This part is the fixed rear end of a fan motor whose rotor turns outside the stator. Heights are from the fan's mounting face.

- Carry two 6001 bearings (28 mm outside) at 32–40 and 102–110 mm. A 66 N preload pushes their outer rings toward each other.
- Carry the stator: 32 mm bore, 46–102 mm, torque up to about 0.9 N·m, 0.3 mm air gap. Its rear winding end starts at 32 mm and is 37 mm inside.
- Sit on the mounting foot at 14 mm, which has four 5.5 mm holes on a 74 mm circle.
- Take an M12 × 1.5 cable gland 27 mm off the axis, midway between two of those holes, and an M4 earth screw.
- Seal to IP44, without contact, against the rotor's skirt: 90 mm inside, 33–40 mm.
- Pass through the wheel's 96 mm bore.
- Drain condensate with the shaft upright or level, through the foot's three 5 mm drain holes. These are 37.5 mm off the axis, at a quarter, a half and three quarters of a turn from the gland. Air: -30 to 60 °C.
- 20,000 a year.

The 0.3 mm air gap leaves no room for tilt between bearings and stator, so one part carries all three. It is die-cast in A380, which forms cup, tube and screw posts together. Both bearing seats and the stator's seat are then turned in one chucking.

- **Bearing seats, 27.98 mm.** They press the rings by 0.02 mm, because aluminium outgrows steel as the motor warms.
- **Stator seat, 32.03 mm.** The press fit ends at 91 mm, 11 mm short of the front bearing. There the tube's wall is only 1.9 mm and would be squeezed onto the ring.
- **Lip.** It reaches 5.5 mm into the skirt with a 1.1 to 1.2 mm radial gap.
- **Drains.** Three 3.3 mm holes pierce the cup's floor near the lip. With the shaft level, one must be at the bottom.
- **Rim, 90 mm.** It clears the wheel's bore by 3 mm all round.
- **Posts.** They lengthen the M5 threads from 5 to 9 mm.

CAD program (CadQuery, mm):

```python
"""Motor flange."""

from math import cos, radians, sin
import cadquery as cq

REAR_RING_Z = 40
SKIRT_R = 45
LABYRINTH = 1
STACK_Z = 46
LEAD_R = 27
LEAD_ANGLE = 90
BEARING_D = 28
BEARING_W = 8
REAR_BEARING_Z = 32
FRONT_BEARING_Z = 102
TUBE_D, TUBE_BORE, TUBE_TOP = 32, 25, FRONT_BEARING_Z + BEARING_W
TUBE_FOOT_D, TUBE_MOUTH_D, STATOR_PRESS, LEAD_IN, SEAT_LEAD = 36, 29.2, 0.03, 0.2, 1.5
FIT_TOP = FRONT_BEARING_Z - 11  # the stator's press fit ends here, so that it leaves the front bearing seat true
SEAT_D = BEARING_D - 0.02  # N7, for aluminium that runs warm
FLANGE_D, FLANGE_Z, DECK_T, CAST_WALL = 90, 14, 5, 3
DECK_Z = FLANGE_Z + DECK_T
FOOT_SCREWS = 4
FOOT_SCREW_R = 37
POST_D = 11
POST_Z = 23
EARTH_R = 29
EARTH_ANGLE = -90
DRAIN_R = 37.5
DRAIN_D = 3.3
GLAND_D = 12


def polar(radius, angle):
    return (radius * cos(radians(angle)), radius * sin(radians(angle)))


def ring_of(radius, count, start=0):
    return [polar(radius, start + 360 * i / count) for i in range(count)]


FOOT_SCREW_PLACES = ring_of(FOOT_SCREW_R, FOOT_SCREWS, 45)
DRAIN_PLACES = ring_of(DRAIN_R, 4, LEAD_ANGLE)[1:]
GLAND_PLACE, EARTH_PLACE = polar(LEAD_R, LEAD_ANGLE), polar(EARTH_R, EARTH_ANGLE)


def turned(*corners):
    """A solid of revolution about Z from corners (r, z)."""
    return cq.Workplane("XZ").polyline(corners).close().revolve(360, (0, 0, 0), (0, 1, 0))


def tube_line():
    """The bearing tube as machined: up the bore past both seats, then down the stator's seat to its shoulder."""
    seat, land, outer = SEAT_D / 2, TUBE_BORE / 2, (TUBE_D + STATOR_PRESS) / 2
    lead = (TUBE_D - LEAD_IN) / 2
    return [(seat, REAR_BEARING_Z), (seat, REAR_BEARING_Z + BEARING_W), (land, REAR_BEARING_Z + BEARING_W),
            (land, FRONT_BEARING_Z), (seat, FRONT_BEARING_Z), (seat, TUBE_TOP), (lead, TUBE_TOP),
            (lead, FIT_TOP + 1), (outer, FIT_TOP), (outer, STACK_Z)]


def flange_casting(bearing_tube):
    """A cup round the bearing tube, its lip inside the rotor's skirt."""
    rim, lip, lip_z = FLANGE_D / 2, SKIRT_R - LABYRINTH, REAR_RING_Z - 1.5
    mouth, root = TUBE_MOUTH_D / 2, TUBE_FOOT_D / 2
    flange = (
        turned((rim, FLANGE_Z), (mouth + 0.6, FLANGE_Z), (mouth, REAR_BEARING_Z - SEAT_LEAD), *bearing_tube,
               (root, STACK_Z), (root + 0.6, DECK_Z), (lip - CAST_WALL, DECK_Z), (lip - 2.2, lip_z), (lip, lip_z),
               (lip + 0.4, DECK_Z), (rim, DECK_Z))
        .edges("%CIRCLE")
        .filter(lambda e: abs(e.Center().z - DECK_Z) < 0.01 and e.radius() < lip)
        .fillet(1)
    )
    post = (
        turned((0, DECK_Z), (POST_D / 2 + 0.3, DECK_Z), (POST_D / 2, POST_Z), (0, POST_Z))
        .faces(">Z").edges().fillet(0.5)
    )
    for x, y in [*FOOT_SCREW_PLACES, EARTH_PLACE]:
        flange = flange.union(post.translate((x, y, 0)))
    return flange


result = (
    flange_casting(tube_line())
    .copyWorkplane(cq.Workplane("XY", origin=(0, 0, POST_Z)))
    .pushPoints(FOOT_SCREW_PLACES).hole(5)  # M5
    .pushPoints([EARTH_PLACE]).hole(4)  # M4
    .pushPoints([GLAND_PLACE]).hole(GLAND_D)
    .pushPoints(DRAIN_PLACES).hole(DRAIN_D)  # condensate leaves here, with the shaft upright or level
)
```
